- Job: grip the toothed end of a drive belt under a carriage, and let it go for a belt change without taking the carriage off its rail.
- Belt: HTD 3M, 15 mm wide, teeth down and 1.15 mm deep. Heights are from the rail's underside: the land between the teeth is at 33.06 mm.
- Above the belt lies a clamp 15 mm wide. Its 2.5 x 20 mm cross pin, at 36.6 mm, pushes this part inward to tension the belt; the pin's centre is 11 mm from the line of the screws below.
- Carriage: ceiling at 43 mm on both sides of the belt; two M4 screws from above, 25 mm apart across the belt, in slots along the travel.
- Rail: a trough 21 mm wide with its floor at 28.8 mm, between lips 36.5 mm high.
- Pull: 159 N. Quantity: 1,600 a year.

The part moves down to free the belt. Two wings reach out over the rail's lips, and the M4 screws draw them up against the carriage's ceiling, which lifts the teeth into mesh and locks them. With the screws out, the jaw drops 1.5 mm until the wings rest on the lips. That is more than the 1.15 mm tooth depth, so the belt slides out. The underside is at 30.4 mm and still clears the trough's floor by 0.1 mm when dropped.

Six teeth are held, at 159 / 6 = 27 N each. The section is extruded in 6061-T6 and sawn to 19.5 mm. Six 2 mm holes are drilled across at 3 mm pitch; milling the belt's way, 15.6 mm wide, then opens them into grooves, so no form cutter is needed.

The side walls left by that cut are 2.2 mm thick and end against the cross pin, which therefore takes the pull. The wings are 5 mm thick where they are tapped.

The model, in FreeCAD:

```python
"""Belt jaw. About its middle in x (along the belt) and y; z is the height from the rail's underside. Two screws draw its wings up against the carriage, which lifts its teeth into the belt and locks the tension."""

import math

import FreeCAD as App
import Part
from FreeCAD import Vector

SHAFT_Z = 32.5
LIP_R = 4
HOUSING_H = 43
AXIS_Z = HOUSING_H / 2
BELT_PITCH = 3
BELT_W = 15
BELT_LAND = 0.38
TEETH = 25
PITCH_R = TEETH * BELT_PITCH / (2 * math.pi)
PULLEY_R = PITCH_R - BELT_LAND
GROOVE_DEPTH = 1.3
CAR_L = 93
WING_TOP = 43
LOCK_X = 36
LOCK_Y = 12.5
BELT_ROOT = AXIS_Z + PULLEY_R
CLAMP_R = 0.4
BELT_PIN_X = 0.5
BELT_PIN_D = 2.5
JAW_X = LOCK_X - CAR_L / 2
JAW_L = 2 * (BELT_PIN_X - BELT_PIN_D / 2 - JAW_X)  # its walls end on the pin
JAW_W, JAW_WAY_W, JAW_LOW, JAW_TEETH, JAW_GROOVE_D = 20, BELT_W + 0.6, 30.4, 6, 2
JAW_DROP = 1.5  # without its screws the jaw lies this much lower, on the profile's lips, and the belt slides in over its teeth
WING_L, WING_SPAN, WING_LOW = 8, 33, SHAFT_Z + LIP_R + JAW_DROP


def both_sides(half):
    """An outline from its half on the side x > 0."""
    return half + [(-x, y) for x, y in half[::-1]]


JAW_SCREWS = [(0, y) for y in (LOCK_Y, -LOCK_Y)]
JAW_GROOVES = [(k - (JAW_TEETH - 1) / 2) * BELT_PITCH for k in range(JAW_TEETH)]
JAW_GROOVE_Z = BELT_ROOT - GROOVE_DEPTH + JAW_GROOVE_D / 2


def jaw_section():
    corners = both_sides([(JAW_W / 2, JAW_LOW), (JAW_W / 2, WING_LOW), (WING_SPAN / 2, WING_LOW), (WING_SPAN / 2, WING_TOP)])
    points = [Vector(-JAW_L / 2, y, z) for y, z in corners]
    return Part.Face(Part.makePolygon(points + points[:1]))


def is_rounded(edge):
    """The edges along x at the jaw's foot and at the wings' tips."""
    c = edge.CenterOfMass
    return abs(c.x) < 0.001 and (abs(c.z - JAW_LOW) < 0.001 or abs(abs(c.y) - WING_SPAN / 2) < 0.001)


jaw = jaw_section().extrude(Vector(JAW_L, 0, 0))
jaw = jaw.makeFillet(CLAMP_R, [e for e in jaw.Edges if is_rounded(e)])

cuts = [
    Part.makeCylinder(JAW_GROOVE_D / 2, WING_SPAN, Vector(x, -WING_SPAN / 2, JAW_GROOVE_Z), Vector(0, 1, 0))
    for x in JAW_GROOVES
]
jaw = jaw.cut(cuts)

jaw = jaw.cut(Part.makeBox(JAW_L, JAW_WAY_W, WING_TOP, Vector(-JAW_L / 2, -JAW_WAY_W / 2, BELT_ROOT)))

for way in (1, -1):
    x = way * (WING_L + JAW_L) / 2
    jaw = jaw.cut(Part.makeBox(JAW_L, WING_SPAN, WING_TOP, Vector(x - JAW_L / 2, -WING_SPAN / 2, WING_LOW)))

for x, y in JAW_SCREWS:
    jaw = jaw.cut(Part.makeCylinder(4 / 2, WING_TOP - WING_LOW + 2, Vector(x, y, WING_LOW - 1)))

result = jaw.removeSplitter()
Part.show(result)
```
